- Stays on a robot's tool flange so that grippers can be swapped without touching the flange's own threads.
- Datum: the tool flange's face, z = 0, z toward the gripper.
- Tool flange (ISO 9409-1-50-4-M6): recess 31.5 H7, 6 mm deep; four M6 threads, usable for 6 mm, on a 50 mm circle at 0°, 90°, 180° and 270°; a 6 H7 dowel hole on the same circle at 45°.
- Gripper: flat 78 mm face with a 37.96 mm pilot, 2 mm long. It is held by four M4 screws on a 68 mm circle from 45°, which reach 6 mm into this part. Nothing may stand in the way of its face.
- Tools weigh up to 5 kg with their centre 100 mm out, which is 5 N m.
- Damp glasshouse air; swapped weekly.
- 600 a year.

The thickness follows from the M6 screws. With 6 mm of usable thread, an M6 × 10 leaves 4 mm of plate under its head. The head is 6 mm high and has to sink flush, so the plate is 10 mm thick.

That also lets the four M4 threads run right through, with more depth than the screws' 6 mm. They take the wear of the weekly swaps, and a worn plate is cheap to replace.

A spigot 31.46 mm across and 4 mm long centres it on the robot, and a pressed dowel fixes its angle. On the other side a 38 mm recess, 2.3 mm deep, takes the gripper's pilot without bottoming. It could hardly be larger, since the counterbores of the M6 heads begin at 39.5 mm across.

I turn it from 6061 so that both pilots run true, then drill it and anodise it against damp. The 5 N m load is light for these screws.

CAD program (build123d, mm):

```python
"""Changer plate."""

import math
from functools import cache
from build123d import *

SOCKET_TURN = 45  # the dowel hole, from +x toward +y
CLEARANCE = {2: 2.4, 2.5: 2.9, 3: 3.4, 4: 4.5, 5: 5.5, 6: 6.6, 8: 9}  # ISO 273 medium
COUNTERBORE = {3: 6, 4: 7.5, 5: 9, 6: 10.5, 8: 14}
LEAD_IN = 0.4  # chamfer on pilots, bores and shaft ends
PILOT_PLAY = 0.04  # comes off a spigot's diameter
REAM_FIT = 0.02  # a dowel's hole is this much under its size to press, and over to slip
DOWEL_D = 6
DOWEL_PRESS = DOWEL_D - REAM_FIT
ISO_RECESS = 31.5
ISO_PCD = 50
ISO_M = 6
CHANGER_D = 78
CHANGER_THICK = 10
CHANGER_SPIGOT = 4
CHANGER_GRIP = 4
CHANGER_PILOT = 38
ADAPTER_PCD = 68
ADAPTER_BORE = 24
GRIPPER_PILOT = 2
sin, cos, tan = (lambda a, f=f: f(math.radians(a)) for f in (math.sin, math.cos, math.tan))


def polar(r, angle, z=0):
    return Vector(r * cos(angle), r * sin(angle), z)


def round_about(r, angles, z=0):
    """Places on a circle, each turned to look outward."""
    return [Rot(0, 0, a) * Pos(r, 0, z) for a in angles]


def evenly(count, first=0):
    return [first + 360 / count * k for k in range(count)]


def half_section(*corners):
    """The outline of a round piece through (diameter, z); a third number chamfers that corner."""
    points = [Vector(c[0] / 2, c[1]) for c in corners]
    outline = []
    for k, corner in enumerate(corners):
        here, beside = points[k], (points[k - 1], points[(k + 1) % len(points)])
        outline += [here + (p - here).normalized() * corner[2] for p in beside] if len(corner) > 2 else [here]
    with BuildSketch(Plane.XZ) as section:
        with BuildLine():
            Polyline(*outline, close=True)
        make_face()
    return section.sketch


@cache
def make_changer_plate():
    """Bolts to the ISO 9409-1-50-4-M6 flange, which lies on z = 0."""
    spigot, recess = ISO_RECESS - PILOT_PLAY, CHANGER_THICK - GRIPPER_PILOT - 0.3
    with BuildPart() as plate:
        revolve(half_section((ADAPTER_BORE, -CHANGER_SPIGOT, LEAD_IN), (spigot, -CHANGER_SPIGOT, LEAD_IN), (spigot, 0), (CHANGER_D, 0, 0.8), (CHANGER_D, CHANGER_THICK, LEAD_IN), (CHANGER_PILOT, CHANGER_THICK, LEAD_IN),
                             (CHANGER_PILOT, recess), (ADAPTER_BORE, recess, LEAD_IN)), Axis.Z)
        with Locations(*round_about(ISO_PCD / 2, evenly(4), CHANGER_THICK)):
            CounterBoreHole(CLEARANCE[ISO_M] / 2, COUNTERBORE[ISO_M] / 2, CHANGER_THICK - CHANGER_GRIP)
        with Locations(polar(ISO_PCD / 2, SOCKET_TURN)):
            Hole(DOWEL_PRESS / 2)
        with PolarLocations(ADAPTER_PCD / 2, 4, 45):
            Hole(4 / 2)
    return plate.part


result = make_changer_plate()
```
